The mower's head swings on two fixed steel spigots, one each side, and I need the bearing between spigot and head.

The spigot is 49.75 in diameter. The head's boss is bored 58 and is 28 long. Between the boss's inner face and the shims on the chassis there is 3.5 in all, and 0.5 of that must remain as end play. The shims are 50 by 62. A grease nipple comes through the boss's wall 21 from its inner face. The head swings up to 62 degrees at 6 degrees a second, in dust and wet grass, and often just rocks a little. Each side takes up to 4.5 kN across the axis, and side thrust when the machine works across a slope. 400 a year.

Slow rocking under load, in dirt, suits greased bronze better than a rolling bearing. Over 50 by 28 the 4.5 kN press with only 3.2 MPa. I turn it from cast phosphor bronze tube, with bore and seat in one chucking so that they run true to each other.

The outside is 0.09 over the boss's 58, a press fit, with a 1 mm chamfer to start it. The bore is 50. Even if it closes by the whole 0.09, 0.16 of play is left on the spigot. A flange 70 by 3 takes the side thrust and leaves the 0.5 of end play. It is also trapped between boss and shims, so the bush can't walk out if the press fit ever slackens. A 4 mm hole, 21 from the flange's seat, lets the grease in and must be lined up with the nipple. The hole lies 7 from the outer end but 24 from the flange's face, so with the hole alone most of the grease would leave at the outer end, and a head that just rocks wouldn't spread the rest. So a round-bottomed groove, 4 wide and 1 deep, runs lengthwise in the bore from the hole to 2 beyond the flange's seat. It stops 5 short of the flange's face, as the hole's edge does of the outer end, and leaves 3 of the wall's 4. Even with the load right on the groove, the pressure rises only to 3.4 MPa.

The model, in FreeCAD:

```python
"""Pivot bush. Pressed in with its grease hole under the nipple; its flange is captive between boss and shims."""

import FreeCAD as App
import Part
from FreeCAD import Vector

LEAD = 1  # lead-in chamfer of seats, spigots and shaft ends
BUSH_PRESS = 0.09
TRUNNION_D = 50
BUSH_D = 58
BUSH_FLANGE = (70, 3)
BOSS_L = 28
NIPPLE_AT = 21
GROOVE_D, GROOVE_DEPTH, GROOVE_FROM = 4.7, 1, 2  # the grease groove's round bottom, which makes it 4 wide at the bore; it runs from here to the hole


def barrel(d, start, way, length):
    """A cylinder from start along way."""
    return Part.makeCylinder(d / 2, length, Vector(*start), Vector(*way))


LEFT, UP = (1, 0, 0), (0, 0, 1)


def turned(*profile):
    """A piece turned about z from its corners (diameter, z)."""
    points = [Vector(d / 2, 0, z) for d, z in profile]
    face = Part.Face(Part.makePolygon(points + points[:1]))
    return face.revolve(Vector(0, 0, 0), Vector(0, 0, 1), 360)


(flange_d, flange_t), bore, d = BUSH_FLANGE, TRUNNION_D, BUSH_D + BUSH_PRESS
part = turned((bore, LEAD / 2 - flange_t), (bore + LEAD, -flange_t), (flange_d, -flange_t), (flange_d, 0), (d, 0), (d, BOSS_L - LEAD), (d - 2 * LEAD, BOSS_L), (bore, BOSS_L))
part = part.cut(barrel(4, (0, 0, NIPPLE_AT), LEFT, BUSH_D))
part = part.cut(barrel(GROOVE_D, (bore / 2 + GROOVE_DEPTH - GROOVE_D / 2, 0, GROOVE_FROM), UP, NIPPLE_AT - GROOVE_FROM))  # takes the grease toward the flange

result = part.removeSplitter()
Part.show(result)
```
